- Guides a carriage that carries one end of a tote gripper out over a station.
- Datum: near end, and the rail's back. The rail lies on its side, level.
- Carriage: 110 mm long, 454 mm of work travel plus 15 mm spare at each end. The stop pads are 3 mm thick. Its dry sliders fit 10 mm round tracks, 74 mm apart, centred 9 mm from the back.
- A 15 mm wide belt returns along the middle, 5 mm from the back.
- Support: a plate from 95 to 199 mm, with M6 threads at 112 and 182 mm, 20 mm either side of the middle.
- End blocks: M5 screws, 20 mm either side and 4.5 mm from the back, enter up to 12 mm.
- Load: 110 N down, 370 mm beyond the plate.
- Dusty; no lubricant. 100 a year.

Travel sets the length: 454 + 30 + 110 + 6 = 600 mm. Both tracks belong to one extruded 6063 section, so they stay parallel without adjustment. It is sawn to length, drilled and tapped in a jig, and hard anodised 25 µm thick, because dry liners need a hard surface.

The section's body is 54 mm wide and 9 mm thick, with necks out to the tracks. A trough 26 mm wide leaves a 4 mm web, so the returning belt passes 1 mm clear of it. Four 6.6 mm holes go through the thick ribs beside the trough, where the screw heads don't meet the belt. Each end has two M5 threads, 14 mm deep.

On its side the rail is stiff against the load: 110 × 0.37 = 41 N m over a modulus of about 8,500 mm³ is 5 MPa.

CAD program (CadQuery, mm):

```python
"""Reach rail, drawn standing on its near end, z = 0, with its back at y = 0."""

import cadquery as cq

PITCH = {3: 0.5, 4: 0.7, 5: 0.8, 6: 1, 8: 1.25}
TAP_DRILL = {3: 2.5, 4: 3.3, 5: 4.2, 6: 5, 8: 6.8}
CLEAR = {3: 3.4, 4: 4.5, 5: 5.5, 6: 6.6, 8: 9}
DEPTH = {4: 8, 5: 14, 6: 14, 8: 20}  # of blind threads
COLUMN_Y = 80
RAIL_W, RAIL_WEB, RAIL_TROUGH, RAIL_RIB, RAIL_NECK = 54, 4, 26, 9, 3.5
TRACK_W, TRACK_H, TRACK_D, RIB_W = 37, 9, 10, 20
REACH_BOLTS = 35
DRIVE_Y = -95
REACH_CENTRES = 645
DRIVE_BLOCK_L = 56
IDLER_BLOCK_L = 34
REACH_RAIL = REACH_CENTRES - (DRIVE_BLOCK_L + IDLER_BLOCK_L) / 2


def tap(body, d, depth, points, plane, way):
    """Blind threads, drilled three pitches deeper."""
    return (
        body.copyWorkplane(plane)
        .pushPoints(points)
        .circle(d / 2)
        .cutBlind(way * depth)
        .pushPoints(points)
        .circle(TAP_DRILL[d] / 2)
        .cutBlind(way * (depth + 3 * PITCH[d]))
    )


REACH_RAIL_Y = DRIVE_Y + DRIVE_BLOCK_L / 2

rail = (
    cq.Workplane("XY")
    .moveTo(0, RAIL_RIB / 2)
    .rect(RAIL_W, RAIL_RIB)
    .extrude(REACH_RAIL)
    .moveTo(0, RAIL_RIB - RAIL_NECK / 2)
    .rect(2 * TRACK_W, RAIL_NECK)
    .extrude(REACH_RAIL)
    .moveTo(0, (RAIL_RIB + RAIL_WEB) / 2)
    .rect(RAIL_TROUGH, RAIL_RIB - RAIL_WEB)
    .cutBlind(REACH_RAIL)
    .pushPoints([(-TRACK_W, TRACK_H), (TRACK_W, TRACK_H)])
    .circle(TRACK_D / 2)
    .extrude(REACH_RAIL)
)

rail = (
    rail.copyWorkplane(cq.Workplane("XZ", origin=(0, 0, COLUMN_Y - REACH_RAIL_Y)))
    .rarray(2 * RIB_W, 2 * REACH_BOLTS, 2, 2)
    .circle(CLEAR[6] / 2)
    .cutBlind(-RAIL_RIB)
)

for z, way in ((0, 1), (REACH_RAIL, -1)):
    end = cq.Workplane("XY", origin=(0, RAIL_RIB / 2, z))
    rail = tap(rail, 5, DEPTH[5], [(i * RIB_W, 0) for i in (-1, 1)], end, way)

result = rail
```
